To open a locked hose coupling, the user hooks a gloved finger into a ring on each arm and pulls. Please design that ring.

It hangs loose in an eye through the arm: a hole 5.6 mm across and 13.6 mm long, with chamfered mouths. Measured from the hole's axis, the arm's outer face is 5.3 mm away and the eye's inner edge 4.4 mm. The ring must go into the closed eye at assembly, swing freely and not come out in use.

Allow 30 mm inside for the finger. The pull is up to 110 N and must not leave the ring stretched. It stays outdoors, in mud and splashed fertiliser, for the life of the coupling. With two to a coupling, that makes 60,000 a year.

A split ring winds into a closed eye without tools or a weld, so I coil it from stainless spring wire, grade 301, and tumble it to take the burrs off the ends.

The mean diameter is 37 mm, which makes the ring 34.5 mm inside. The arm takes some of that. Under the pull, the ring's curve bears on the eye's mouths 16.0 mm from the ring's centre, and the wall from there to the arm's outer face is 5.3 − 2.8 = 2.5 mm thick. That leaves 17.25 + 16.0 − 2.5 = 30.8 mm for a gloved finger, just over the 30 mm asked. The wire runs through 640°, so the turns overlap for 280° and the ring cannot work its way out easily.

When the eye holds the single stretch, each half of the wire takes 55 N. It bends by 55 × 18.5 = 1,020 N·mm, which is 665 MPa in 2.5 mm wire. Hard spring wire stays elastic there; 2 mm wire would reach about 1,300 MPa and could stay open.

The pitch of 2.55 mm lays the turns almost touching. Side by side they measure 5.05 mm and pass the 5.6 mm eye, even with the ring's curve through its length.

The model, in FreeCAD:

```python
"""Pull ring. A split ring, wound about Z from +X."""

import math

import FreeCAD as App
import Part
from FreeCAD import Vector

RING_D, WIRE_D, RING_PITCH, RING_SWEEP = 37, 2.5, 2.55, 640

height = RING_PITCH * RING_SWEEP / 360
coil = Part.makeHelix(RING_PITCH, height, RING_D / 2, 0, True)
coil.translate(Vector(0, 0, -height / 2))
start = Part.Circle(
    Vector(RING_D / 2, 0, -height / 2),
    Vector(0, -math.pi * RING_D, RING_PITCH),
    WIRE_D / 2,
)
ring = Part.Wire(coil.Edges).makePipeShell([Part.Wire(start.toShape())], True, True)

result = ring
Part.show(result)
```
